Shafts in a robot's wrist meet at right angles, and this gear turns the drive round the corner at 1:1. Four to a robot, 1,600 a year. Distances run along the shaft from the point where the axes cross.

Some of its mates are a different gear, already fixed: 20 teeth, module 2 at the large end, 20° pressure angle, 8 mm face. The shaft is 10 mm, with a 3 × 3 × 10 key centred at 29 mm. A bearing's inner ring ends at 37 mm. Between it and the gear goes a pack of shims, 10 × 14 mm, from 0.5 to 1.5 mm thick, which sets the mesh. The crossing shaft needs the first 12 mm free.

Gear and bearing sleeve go in together through a 46 mm bore. Speed reaches 5,000 rpm at about 1.5 N m, in oil. Backlash should be near 0.2 mm.

Load is small here and speed is not. At 1.5 N m the teeth carry about 90 N, but the pitch line runs at 524 rad/s × 20 mm = 10.5 m/s. Flanks distorted by hardening would howl and wear at that speed. So the gear is 16MnCr5, turned, its teeth milled and case hardened, then ground on flanks and bore.

The teeth follow the mate: 20 of module 2 on a 45° cone with an 8 mm face. Over the tips the gear is 42.8 mm across, which passes the 46 mm bore with 1.6 mm all round.

The teeth start 13.3 mm from the crossing and the hub ends at 36 mm, leaving 1 mm for the middle of the shim range, so the mesh can be set either way. Behind the teeth is a hub 24 mm across. It has room for the key's full length, and for an M4 set screw at 29 mm that presses on the key and keeps the gear from creeping along the shaft.

The part in CadQuery (millimetres):

```python
"""Bevel gear."""

import math
import cadquery as cq

KEY = 3
KEY_PROUD = 1.2
BEVEL_MODULE, BEVEL_TEETH, BEVEL_FACE, BEVEL_BACK, BEVEL_FRONT, BEVEL_KEY, BACKLASH = 2, 20, 8, 37, 16, 29, 0.1
SHIM = 1
BEVEL_CONE = BEVEL_MODULE * BEVEL_TEETH / math.sqrt(2)
BEVEL_ROOT = 2.5
BORE, HUB = 10, 24
CHAMFER = 0.3
SCREW = 4


def half_tooth(module, teeth, r):
    """Half the angle that a 20 degree involute tooth spans at radius r."""
    pressure, pitch = math.radians(20), module * teeth / 2
    at = math.acos(min(pitch * math.cos(pressure) / r, 1))
    return math.degrees((math.pi * module / 2 - BACKLASH) / (2 * pitch) + math.tan(pressure) - pressure - math.tan(at) + at)


def on_back_cone(height):
    """A point (x, z) of a mitre gear's tooth at its large end, by its height over the pitch cone. The apex is the origin."""
    pitch = BEVEL_MODULE * BEVEL_TEETH / 2
    return pitch + height / math.sqrt(2), pitch - height / math.sqrt(2)


def bevel_flank(height):
    """The involute flank of the gap on +X, as on the spur gear that the back cone unrolls to."""
    teeth = BEVEL_TEETH * math.sqrt(2)
    r = BEVEL_CONE + height
    angle = math.radians(180 / teeth - half_tooth(BEVEL_MODULE, teeth, r))
    return r * math.cos(angle) - BEVEL_CONE, r * math.sin(angle)


def gap_outline(f):
    """The outline of a tooth gap, square to the pitch cone, at f times the cone's length from the apex."""
    flank = [bevel_flank(h * BEVEL_MODULE) for h in (-0.85, -0.45, 0, 0.6, 1.2)]
    flank = [(f * height, f * side) for height, side in flank]
    other = [(height, -side) for height, side in reversed(flank)]
    root, side = -BEVEL_ROOT * f, flank[0][1]
    return (
        cq.Workplane(cq.Plane(origin=(0, 0, 0), xDir=(1, 0, -1), normal=(1, 0, 1)))
        .workplane(offset=f * BEVEL_CONE)
        .spline(flank)
        .lineTo(*other[0])
        .spline(other)
        .lineTo(root, -side)
        .lineTo(root, side)
        .close()
        .val()
    )


# blank
tip, heel = on_back_cone(BEVEL_MODULE), on_back_cone(-2 * BEVEL_MODULE)
small = 1 - BEVEL_FACE / BEVEL_CONE
toe = (tip[0] * small, tip[1] * small)
back = BEVEL_BACK - SHIM
gear = (
    cq.Workplane("XZ")
    .polyline([
        (BORE / 2, BEVEL_FRONT),
        (toe[0] + toe[1] - BEVEL_FRONT, BEVEL_FRONT),
        toe,
        tip,
        heel,
        (HUB / 2, heel[1]),
        (HUB / 2, back - CHAMFER),
        (HUB / 2 - CHAMFER, back),
        (BORE / 2 + CHAMFER, back),
        (BORE / 2, back - CHAMFER),
    ])
    .close()
    .revolve(360, (0, 0, 0), (0, 1, 0))
)

# teeth
gap = cq.Workplane(obj=cq.Solid.makeLoft([gap_outline(0.66), gap_outline(1.1)], True))
for k in range(BEVEL_TEETH):
    gear = gear.cut(gap.rotate((0, 0, 0), (0, 0, 1), 360 * (k + 0.5) / BEVEL_TEETH))

# keyway
keyway = (
    cq.Workplane("XY", origin=(0, 0, BEVEL_FRONT - 1))
    .box(BORE / 2 + KEY_PROUD + 0.2, KEY, BEVEL_BACK - BEVEL_FRONT + 1, centered=(False, True, False))
)

# The M4 thread on +X whose set screw bears on the hub's key.
screw = (
    cq.Workplane("YZ", origin=(HUB / 2 + 1, 0, BEVEL_KEY))
    .circle(SCREW / 2)
    .extrude(-((HUB - BORE) / 2 + 2))
)

result = gear.cut(keyway).cut(screw)
```
